Air and fuel reach a pellet burner through a sheet-steel duct, an upturned U 534 mm long and 107.6 wide inside, with its roof's underside 98.8 mm above its lower edge; this piece closes its bottom and both ends. From the left end, the lower edge and the centre line: a 42.4 mm feed tube enters the left end 67 mm up; a fan 92 mm square with an 88 mm bore blows up through the bottom, centred at 58 mm, on four M4 screws at 82.5 mm pitch; and a fire pot at 550 °C hangs at 450 mm, 10 mm up. A jammed auger can push the tube sideways with 330 N, and 20,000 are needed yearly.

One folded tray can close three sides of the duct, which saves two end plates and their welds. It is 1.2 mm DC01 steel, pierced and blanked flat, then folded on four sides.

The long sides rise only 16 mm, enough to lap the duct's walls for spot welds. The tray is 107.6 mm wide, so they touch. The ends rise 98.3 mm and stop 0.5 mm under the roof. Reliefs at the corners let all four bends form freely.

The left end has a 42.8 mm hole for the tube, which is welded in. 330 N bears on it with only 330 / (42.4 × 1.2) = 6.5 MPa. The fan's opening is 88 mm, equal to its bore. Around it are four 5.4 mm seats for clinch nuts, so the fan can be changed from below. The finish is heat-resistant paint, after welding.

The part in CadQuery (millimetres):

```python
"""Duct floor. The duct's left end is at x = -450, its lower edge at z = -215 and its centre line at y = 0."""

import cadquery as cq

WALL = 1.2
SEAT_M4 = 5.4
DUCT_X0, DUCT_X1, DUCT_Y, DUCT_TOP, DUCT_LOW = -450, 84, 55, -115, -215
AUGER_Z = -148
TUBE_D = 42.4
FAN_X, FAN_W, FAN_PITCH = -392, 92, 82.5
SIDES = (-1, 1)


def folded(length, width, height, t):
    """A sheet on z = 0, folded up along the two edges that run along X; the inside radius of its bends is t."""
    outside = (
        cq.Workplane("XY")
        .box(length, width, height, centered=(True, True, False))
        .edges("|X and <Z")
        .fillet(2 * t)
    )
    inside = (
        cq.Workplane("XY", origin=(0, 0, t))
        .box(length, width - 2 * t, height, centered=(True, True, False))
        .edges("|X and <Z")
        .fillet(t)
    )
    return outside.cut(inside)


def pan(length, width, sides, ends, t):
    """A tray on z = 0, its long sides and its ends folded up to these heights."""
    relief = 2.5 * t
    tray = folded(length - 2 * relief, width, sides, t).union(
        folded(width - 2 * relief, length, ends, t).rotate((0, 0, 0), (0, 0, 1), 90)
    )
    for s in SIDES:
        tray = tray.union(
            cq.Workplane("XY", origin=(s * (length - t) / 2, 0, 3 * t))
            .box(t, width - 1, ends - 3 * t, centered=(True, True, False))
        )
    return tray


floor = pan(
    DUCT_X1 - DUCT_X0, 2 * (DUCT_Y - WALL), 16, DUCT_TOP - DUCT_LOW - WALL - 0.5, WALL
).translate(((DUCT_X0 + DUCT_X1) / 2, 0, DUCT_LOW))

auger_hole = (
    cq.Workplane("YZ", origin=(DUCT_X0, 0, AUGER_Z))
    .circle((TUBE_D + 0.4) / 2)
    .extrude(6, both=True)
)
fan_hole = (
    cq.Workplane("XY", origin=(FAN_X, 0, DUCT_LOW))
    .circle((FAN_W - 4) / 2)
    .extrude(6, both=True)
)
fan_screws = (
    cq.Workplane("XY", origin=(FAN_X, 0, DUCT_LOW))
    .rarray(FAN_PITCH, FAN_PITCH, 2, 2)
    .circle(SEAT_M4 / 2)
    .extrude(2, both=True)
)

result = floor.cut(auger_hole).cut(fan_hole).cut(fan_screws)
```
